Four of these tie a servo motor's body together, so we need 80,000 a year.

Take the front casting's rear face as zero. In front of it is an M3 thread in aluminium, 8.2 mm of full thread. Behind it comes an aluminium frame 75.5 mm long with 3.3 mm holes, then an aluminium plate with a counterbore 5.8 mm wide, whose floor is at 77.7 mm and whose mouth is at 81 mm. Another housing closes over that mouth, so nothing may stand out of it.

The bolts sit at 30 mm radius, and the joint must pass 3.82 N m by friction. The body warms from 20 to about 100 °C. The bolts are tightened from the rear, by hand tool.

Friction at 30 mm radius asks little: 3.82 / (0.03 x 0.15) = 850 N in all, or 212 N a bolt. Heat asks more. Over 80 K the aluminium outgrows the steel by 77.7 x 80 x 11.5e-6 = 0.07 mm, which adds up to about 1.1 kN to each bolt. Tightened to 1.5 kN, the bolt then reaches 2.6 kN / 5.03 mm² = 517 MPa, within class 8.8's 640 MPa.

A length of 85 mm puts 7.3 mm of thread into the aluminium, nearly two and a half diameters, and stays 0.9 mm short of the thread's end. M3 cap screws are not stocked this long, so it is our own part: cold-headed from 23MnB4, thread rolled, hardened and blackened.

The shank is 2.7 mm, the size from which an M3 thread rolls up, and only the last 12 mm is threaded. The head is a standard 5.5 x 3 mm with a 2.5 mm hexagon socket. It lies 0.3 mm below the counterbore's mouth.

The model, in CadQuery:

```python
"""Body bolt. An M3 beyond the standard lengths: a cap head, a plain shank and a rolled thread.

z = 0 is the underside of the head, 77.7 mm behind the front casting's rear face; z points to the rear.
"""

import math

import cadquery as cq

LEAD_IN = 0.3
CAP_HEAD = (5.5, 3)
CAP_SOCKET = 2.5
BODY_BOLT_L, BODY_BOLT_SHANK, BODY_BOLT_THREAD = 85, 2.7, 12


def half_section(*points):
    """A closed outline of (radius, z), to revolve about z."""
    return cq.Workplane("XZ").polyline(points).close()


(head_d, head_h), shank, thread = CAP_HEAD, BODY_BOLT_SHANK / 2, BODY_BOLT_THREAD - BODY_BOLT_L
socket = (
    cq.Workplane("XY", origin=(0, 0, head_h))
    .polygon(6, CAP_SOCKET / math.cos(math.pi / 6))
    .extrude(-head_h / 2)
)
bolt = (
    half_section((0, -BODY_BOLT_L), (3 / 2, -BODY_BOLT_L), (3 / 2, thread), (shank, thread), (shank, 0), (head_d / 2, 0),
                 (head_d / 2, head_h - LEAD_IN), (head_d / 2 - LEAD_IN, head_h), (0, head_h))
    .revolve(360, (0, 0, 0), (0, 1, 0))
    .cut(socket)
)

result = bolt
```
